Control wires cross the upper part of a 400 V switchgear rack, above live copper, and must not sag onto it. This part spans the rack and holds them.

- The rack's two sheet-steel sides are 614 mm apart inside.
- From front to back there is 64 mm of room, between the rails of a clear shroud and the sides' rear flanges.
- Live fuse holders end 116 mm below the part.
- Wire bundles run both along it and across it, above and below. Their places may change with the wiring, so a cable tie must be possible at short steps along the whole span.
- A branch arm, 40 mm wide and 4 mm thick, leaves the rear edge 42 mm left of the middle and takes wires 330 mm further back.
- Allow 20 N for the arm and all the wires.
- The air is outdoor air under a roof, −15 to 40 °C.
- One a rack, 200 a year.

A flat strip lying level gives wires a surface above and below, and fits the shallow room. It is 614 mm long, to be welded between the rack's sides, and 40 × 4 mm, the section of the branch arm, which butts against its rear edge.

There are 33 slots, 18 mm apart. A bundle that runs along the rail is tied through one slot and round the edge; one that crosses it is tied through two neighbouring slots. Laser cutting makes the outline and all the slots in one pass, without a tool.

Each slot takes 8 mm of the width and leaves 32. With the whole 20 N at mid-span and the ends taken as hinged, the bending stress is (20 × 614/4)/(32 × 4²/6) = 36 MPa. Hung at the arm's tip, 350 mm back, it twists the rail with at most 3 × 20 × 350/(32 × 4²) = 41 MPa. Both are low for S235. Mild steel welds to the rack's sides and is coated with them against damp.

The part in CadQuery (millimetres):

```python
"""Tie rail."""

import cadquery as cq

STOUT = 3
RACK_W = 620
RACK_IN = RACK_W - 2 * STOUT
TIE_BAR = (40, 4)
TIE_SLOT = (8, 4, 18)

length = RACK_IN

long, wide, pitch = TIE_SLOT
bar = (
    cq.Workplane("XY")
    .rect(length, TIE_BAR[0])
    .extrude(TIE_BAR[1])
    .faces(">Z")
    .workplane()
    .rarray(pitch, 1, int(length / pitch) - 1, 1)
    .slot2D(long, wide, 90)
    .cutThruAll()
)

result = bar
```
